- Joins a small servo motor to the reducer that turns a robot's tool.
- Datum: the motor's flange face, measured toward the reducer.
- Motor shaft: 14 mm, ends at 30 mm; a 5 mm wide key lies between 11 and 27 mm.
- Reducer's input: hollow shaft, 38 mm outside, 24 mm bore, its end face at 13.5 mm; six M3 threads on a 31 circle.
- Round it is a fixed bore of 50 mm, and the motor's pilot stands 3 mm high.
- Torque 0.64 N m rated and 1.9 at peak, in both directions, at up to 3,125 rpm.
- The reducer is pushed onto the motor's shaft last, where no tool can reach.
- 1,000 a year.

Since nothing can be tightened once the two units meet, the coupling is screwed to the reducer first and then slides over the motor's shaft and key. No screw holds it on the motor's shaft.

It is a flanged sleeve of C45, turned. The spigot fits the reducer's 24 mm bore and the 14 mm hole fits the motor shaft. Both are cut in one chucking, because any offset between them would shake the reducer at 3,125 rpm.

The flange is 38 mm across, like the shaft it sits on, and 4 mm thick. With the M3 heads it comes no closer than 3.5 mm to the motor's pilot. The spigot is 16 mm long, so the piece reaches from 9.5 to 29.5 mm and covers the whole key.

At peak the key takes 1.9 / 0.007 = 270 N, which is little. The keyway still leaves 2.3 mm of steel in the spigot at its corners.

The model, in build123d:

```python
"""J6 coupling. Zero is the end face of the reducer's input, 13.5 mm from the motor's flange face; +z points into the reducer."""

from math import cos, hypot, radians, sin, tan
from typing import NamedTuple
from build123d import *

STOCK = 3
REAM_STOCK = 0.25
PLAY = 0.04
CLEARANCE = {3: 3.4, 4: 4.5, 5: 5.5, 6: 6.6, 8: 9, 10: 11, 12: 13.5}
KEY_WAY = {5: 2.3, 6: 2.8}


class Servo(NamedTuple):
    """A housed AC servo motor. Lengths run from the flange's face."""
    frame: float
    pilot: float
    pilot_high: float
    pcd: float
    screw: int
    flange: float
    shaft: float
    shaft_long: float
    key: int
    key_at: float
    rotor: float
    stator_end: float
    brake_end: float
    length: float
    cap: float
    power_at: float
    signal_at: float


class Wave(NamedTuple):
    """A closed strain wave unit with a crossed roller bearing. Lengths run from the output face."""
    body: float
    flange: float
    pcd: float
    screw: int
    flange_from: float
    flange_to: float
    length: float
    output: float
    out_pcd: float
    out_screws: int
    out_screw: int
    shaft: float
    bore: float
    shaft_to: float
    in_pcd: float
    in_screw: int
    ratio: int


J6_MOTOR = Servo(60, 50, 3, 70, 5, 7, 14, 30, 5, 19, 30, 53, 73, 100, 54, 64, 81)
J6_UNIT = Wave(74, 95, 84, 3, 11, 19, 44.5, 62, 46, 8, 4, 38, 24, 50.5, 31, 3, 50)  # size 20
INPUT_SCREWS = 6


def above(z, x=0, y=0):
    return Plane((x, y, z), (1, 0, 0), (0, 0, 1))


def below(z, x=0, y=0):
    return Plane((x, y, z), (1, 0, 0), (0, 0, -1))


def polar(radius, angle):
    return radius * cos(radians(angle)), radius * sin(radians(angle))


def ring(pcd, count, start=0.0):
    return [polar(pcd / 2, start + 360 * k / count) for k in range(count)]


def input_ring(unit):
    return ring(unit.in_pcd, INPUT_SCREWS, 30)


class Seat(NamedTuple):
    """A round face or bore. cored: the opening that is there already; boss: a spigot left standing; lead: the chamfer at the mouth of a fit."""
    name: str
    d: float
    floor: float = 0
    top: float = 0
    at: tuple = (0, 0)
    cored: float = 0
    boss: float = 0
    lead: float = 0


class Flat(NamedTuple):
    """An oblong face."""
    name: str
    wide: float
    high: float
    at: tuple = (0, 0)
    floor: float = 0
    top: float = 2 * STOCK
    corner: float = 25


class Slot(NamedTuple):
    """A slot on a ray from at; near and far are the centres of its round ends."""
    name: str
    wide: float
    near: float
    far: float
    angle: float
    floor: float
    top: float = 0
    at: tuple = (0, 0)


class Track(NamedTuple):
    """An oblong groove for an O-ring, by its centre line."""
    name: str
    wide: float
    high: float
    corner: float
    d: float
    floor: float


class Holes(NamedTuple):
    """Drilled holes. thread: the tapped depth; sink: diameter and depth of a counterbore."""
    name: str
    points: list
    d: float
    depth: float
    top: float = 0
    thread: float = 0
    pitch: float = 0
    sink: tuple = ()
    reamed: float = 0

    @property
    def drill(self):
        return round(self.d) - REAM_STOCK if self.reamed else self.d - self.pitch


class Side(NamedTuple):
    """All that is cut from one direction."""
    name: str
    plane: Plane
    features: list


def through(name, points, size, depth, top=0.0, sink=()):
    return Holes(name, points, CLEARANCE[size], depth + 1, top, sink=sink)


COUPLING = [(7, -4, 0.5), (19, -4, 0.3), (19, 0), (12 - PLAY / 2, 0), (12 - PLAY / 2, 16, 0.5), (7, 16, 0.5)]
COUPLING_SIDES = [Side("flange", below(-4), [through("input screws", input_ring(J6_UNIT), 3, 4)])]
UP = (Align.CENTER, Align.CENTER, Align.MIN)


def outline(points):
    """A face through corners (u, v), or (u, v, radius) where they are rounded."""
    with BuildSketch() as sketch:
        Polygon(*[p[:2] for p in points], align=None)
        for u, v, *radius in points:
            if radius:
                fillet(sketch.vertices().sort_by_distance((u, v, 0))[0], radius[0])
    return sketch.sketch


def broken(profile):
    """A turned profile with its chamfers drawn out."""
    points = []
    for k, (r, z, *edge) in enumerate(profile):
        for other in (profile[k - 1], profile[(k + 1) % len(profile)]) if edge else ():
            step = edge[0] / hypot(other[0] - r, other[1] - z)
            points.append((r + (other[0] - r) * step, z + (other[1] - z) * step))
        points += [] if edge else [(r, z)]
    return points


def revolved(points, plane=Plane.XY):
    """A round solid about the plane's normal, from corners (radius, height)."""
    with BuildPart() as solid:
        with BuildSketch(Plane.XZ):
            add(outline(points))
        revolve(axis=Axis.Z)
    return plane * solid.part


def cutter(feature):
    """The room that a machined feature clears, on its side's plane."""
    f = feature
    if isinstance(f, Flat):
        with BuildPart() as room:
            with BuildSketch(above(f.floor, *f.at)):
                RectangleRounded(f.wide, f.high, f.corner)
            extrude(amount=f.top - f.floor + 1)
        return [room.part]
    if isinstance(f, Slot):
        with BuildPart() as room:
            with BuildSketch(above(f.floor, *f.at)):
                with Locations(polar((f.near + f.far) / 2, f.angle)):
                    SlotCenterToCenter(f.far - f.near, f.wide, rotation=f.angle)
            extrude(amount=f.top - f.floor + 1)
        return [room.part]
    if isinstance(f, Track):
        with BuildPart() as room:
            with BuildSketch():
                RectangleRounded(f.wide + f.d, f.high + f.d, f.corner + f.d / 2)
                RectangleRounded(f.wide - f.d, f.high - f.d, f.corner - f.d / 2, mode=Mode.SUBTRACT)
            extrude(amount=f.floor)
        return [room.part]
    r = f.d / 2
    if isinstance(f, Seat):
        mouth = [(r, f.top - f.lead), (r + f.lead, f.top)] if f.lead else [(r, f.top)]
        return [revolved([(f.boss / 2, f.floor), (r, f.floor), *mouth, (f.boss / 2, f.top)], above(0, *f.at))]
    core, sized = f.drill / 2, f.thread or f.reamed
    points = [(0, -f.depth - core * tan(radians(20))), (core, -f.depth)]
    points += [(core, -sized), (r, -sized)] if sized else []
    points += [(r, -f.sink[1]), (f.sink[0] / 2, -f.sink[1]), (f.sink[0] / 2, 0)] if f.sink else [(r, 0)]
    hole = revolved([*points, (0, 0)])
    return [Pos(u, v, f.top) * hole for u, v in f.points]


def machine(sides):
    """Cuts the faces, seats and holes of each side from the part that is being built."""
    add([side.plane * room for side in sides for feature in side.features for room in cutter(feature)], mode=Mode.SUBTRACT)


def keyway(bore, key, low, high):
    with Locations(((bore / 2 + KEY_WAY[key]) / 2, 0, low)):
        Box(bore / 2 + KEY_WAY[key], key, high - low, align=UP, mode=Mode.SUBTRACT)


def turned(profile, sides=()):
    with BuildPart() as piece:
        with BuildSketch(Plane.XZ):
            Polygon(*broken(profile), align=None)
        revolve(axis=Axis.Z)
        if sides:
            machine(sides)
    return piece.part


with BuildPart() as hub:
    add(turned(COUPLING, COUPLING_SIDES))
    keyway(J6_MOTOR.shaft, J6_MOTOR.key, -5, 20)

result = hub.part
```
